Damp exhaust rises round the fan motor of a window robot, and this hood has to send it out to the left and right, away from circuit boards that lie 38 mm and more from the fan's axis to front and rear. With x to the sides and heights from the flange it stands on (radius 34 to 37.7), the motor is 30 mm wide and ends at 20 mm, its mounting disc of radius 29 has its top at 2 mm, and two 6.2 mm posts for 2.9 mm screws end at 10 mm at (0, ±24). Wires cross above at 23 mm, the outer shell's outlets lie to both sides between 6 and 19 mm, and 100,000 hoods are needed a year.

A drum with its two sides cut off does the job: the curved walls that remain face the boards, and the open mouths face the outlets. The drum has a radius of 37 mm at its foot, so it stands on the flange, and is cut at 27.5 mm either side of the middle. At 22.6 mm high it clears the motor and stays just under the wires.

I mould it in ABS with a wall of 1.6 mm, as it carries nothing but itself. The mouths' edges lean by 4°, so the two mould halves shut on each other there and no slide is needed.

Each screw sits at the bottom of a well that comes down through the roof to its post, so a short screw will do. In each mouth a thin pillar reaches from the roof to the mounting disc, and props the roof where it has no wall under it.

The part in FreeCAD (millimetres):

```python
"""Exhaust hood. Here z counts from the glass, so the flange it stands on lies at z = 50 (CARRIER_Z)."""

import math
import FreeCAD as App
import Part
from FreeCAD import Vector

WIDTH = 144
DRAFT = 0.6
SHUT_OFF = 4  # the lean of an opening's edge where the mould's halves shut on each other
WALL = 2
GASKET_GAP = 1
CLEAR_D = 3.2
HEAD_ROOM_D = 6.6
FAN_RING_Z = 47
CARRIER_Z = FAN_RING_Z + GASKET_GAP + WALL
HOOD_R, HOOD_X, HOOD_Z, HOOD_WALL, HOOD_POST_Z = 37, 27.5, 72.6, 1.6, 60
HOOD_SCREWS = ((0, 24), (0, -24))


def tan(degrees):
    return math.tan(math.radians(degrees))


def prism(length, width, z0, z1, draft=DRAFT):
    """A rectangular block from z0 to z1; it narrows toward z1 by the draft."""
    x, y = length / 2, width / 2
    lean = abs(z1 - z0) * tan(draft)
    low, high = sorted([(z0, x, y), (z1, x - lean, y - lean)])
    za, xa, ya = low
    zb, xb, yb = high
    # a wedge tapers along Y, so it is turned upright
    wedge = Part.makeWedge(-xa, za, -ya, -yb, -xb, xa, zb, ya, yb, xb)
    wedge.rotate(Vector(0, 0, 0), Vector(1, 0, 0), 90)
    return wedge


def hood_form(inset):
    """A drum with a well for each screw."""
    top = HOOD_Z - inset
    height = top - CARRIER_Z
    radius = HOOD_R - inset
    form = Part.makeCone(radius, radius - height * tan(2), height, Vector(0, 0, CARRIER_Z))
    rim = max(form.Edges, key=lambda e: e.CenterOfMass.z)
    form = form.makeFillet(4 - inset, [rim])

    mouth_r = (HEAD_ROOM_D + 0.4) / 2 + inset
    floor = HOOD_POST_Z + HOOD_WALL - inset
    depth = HOOD_Z - floor
    for x, y in HOOD_SCREWS:
        form = form.cut(Part.makeCone(mouth_r - depth * tan(1), mouth_r, depth, Vector(x, y, floor)))
    return form


hood = hood_form(0).cut(hood_form(HOOD_WALL))
# both sides are cut open
hood = hood.common(prism(2 * HOOD_X, WIDTH, CARRIER_Z, HOOD_Z, SHUT_OFF))

for x in (-(HOOD_X - 4), HOOD_X - 4):  # a pillar in each mouth
    pillar = prism(4, 1.6, HOOD_Z - HOOD_WALL, CARRIER_Z + WALL)
    pillar.translate(Vector(x, 0, 0))
    hood = hood.fuse(pillar)

for x, y in HOOD_SCREWS:
    hood = hood.cut(Part.makeCylinder(CLEAR_D / 2, HOOD_WALL, Vector(x, y, HOOD_POST_Z)))

result = hood.removeSplitter()
Part.show(result)
```
